The drone's removable wing bolts down to a crosspiece over the camera bay. Design that crosspiece so that it comes off when the cameras are lifted out.

Datum: the middle of its seat plane, which is tilted 4° nose up. Two blocks in the body offer M5 threads at ±54 mm. The wing's underside lies 10 mm above their seats. Two M5 wing bolts come down at ±72 mm. They stand upright, so they lean 4° from the seat's normal. The body is 136 mm wide there, so the ends pass through notches 24.6 mm wide in its sides. Screw heads, 9.5 mm across and 2.75 mm high, mustn't touch the wing.

In a 4 g pull-up each wing bolt lifts with 125 N. The wing bolts are undone after most flying days. Six a year.

The wing lifts outside the points where the crosspiece is held, so it bends between them: 125 N × 18 mm = 2.25 N m. A 10 mm plate of phenolic laminate fills the space between blocks and wing. It is light and takes a thread, and 10 mm would give the M5 bolts two diameters of engagement in the laminate itself. But steel bolts that are undone after most flying days wear a thread in laminate, and the wing hangs on these two. So each wing bolt's hole is drilled 5.2 mm and tapped for a stainless wire thread insert, M5 and 7.5 mm long, which still gives one and a half diameters.

The plate is 168 × 24 mm, which leaves 0.3 mm each side in the notches and 12 mm beyond each wing bolt. Two 36 × 10 mm slots lighten it. There the remaining 14 mm of width sees 2,250 / (14 × 10² / 6) = 10 MPa, which is low for this material.

The outline, slots and holes are milled. The screw holes have counterbores 10 mm wide and 3 mm deep, so the heads stay below the wing. The two wing holes are drilled and tapped at 4° to the plate, so that the bolts enter straight. Their inserts are wound in from above to just below the face, and the tangs broken off.

CAD program (FreeCAD, mm):

```python
"""Wing saddle. Screwed down on the two blocks in the body, so that the cameras lift out; its two M5 threads stand upright"""

import FreeCAD as App
import Part
from FreeCAD import Vector

SIDES = (1, -1)  # right, left
WING_Z = 166
INCIDENCE = 4
BOLT_X = 72
BOLT_Y = -72
SADDLE, SADDLE_TOP = (168, 24, 10), -9.9
SADDLE_SCREW_X, SADDLE_BORE = 54, (10, 3)
THREAD_DRILL = 5.2  # then tapped for a stainless wire thread insert, M5 x 7.5
WING = App.Placement(Vector(0, 0, WING_Z), App.Rotation(Vector(1, 0, 0), INCIDENCE))
SADDLE_AT = WING * App.Placement(Vector(0, BOLT_Y - 0.9, SADDLE_TOP - SADDLE[2]), App.Rotation())
SADDLE_SCREWS = [(side * SADDLE_SCREW_X, 0) for side in SIDES]


def saddle_threads():
    return [
        SADDLE_AT.inverse() * App.Placement(Vector(side * BOLT_X, BOLT_Y, SADDLE_AT.Base.z + SADDLE[2]), App.Rotation())
        for side in SIDES
    ]


def slot(x, length, width, height):
    r = width / 2
    a = length / 2 - r
    edges = [
        Part.LineSegment(Vector(x - a, -r, 0), Vector(x + a, -r, 0)).toShape(),
        Part.Arc(Vector(x + a, -r, 0), Vector(x + a + r, 0, 0), Vector(x + a, r, 0)).toShape(),
        Part.LineSegment(Vector(x + a, r, 0), Vector(x - a, r, 0)).toShape(),
        Part.Arc(Vector(x - a, r, 0), Vector(x - a - r, 0, 0), Vector(x - a, -r, 0)).toShape(),
    ]
    return Part.Face(Part.Wire(edges)).extrude(Vector(0, 0, height))


saddle = Part.makeBox(*SADDLE, Vector(-SADDLE[0] / 2, -SADDLE[1] / 2, 0))
saddle = saddle.makeFillet(8, [e for e in saddle.Edges if e.BoundBox.ZLength > SADDLE[2] / 2])

cuts = [slot(side * 23, 36, 10, SADDLE[2]) for side in SIDES]
for at in saddle_threads():
    cuts.append(Part.makeCylinder(THREAD_DRILL / 2, 40, Vector(0, 0, -20)).transformed(at.toMatrix()))
for x, y in SADDLE_SCREWS:
    cuts.append(Part.makeCylinder(2.75, SADDLE[2], Vector(x, y, 0)))
    cuts.append(Part.makeCylinder(SADDLE_BORE[0] / 2, SADDLE_BORE[1], Vector(x, y, SADDLE[2] - SADDLE_BORE[1])))

for tool in cuts:
    saddle = saddle.cut(tool)

result = saddle.removeSplitter()
Part.show(result)
```
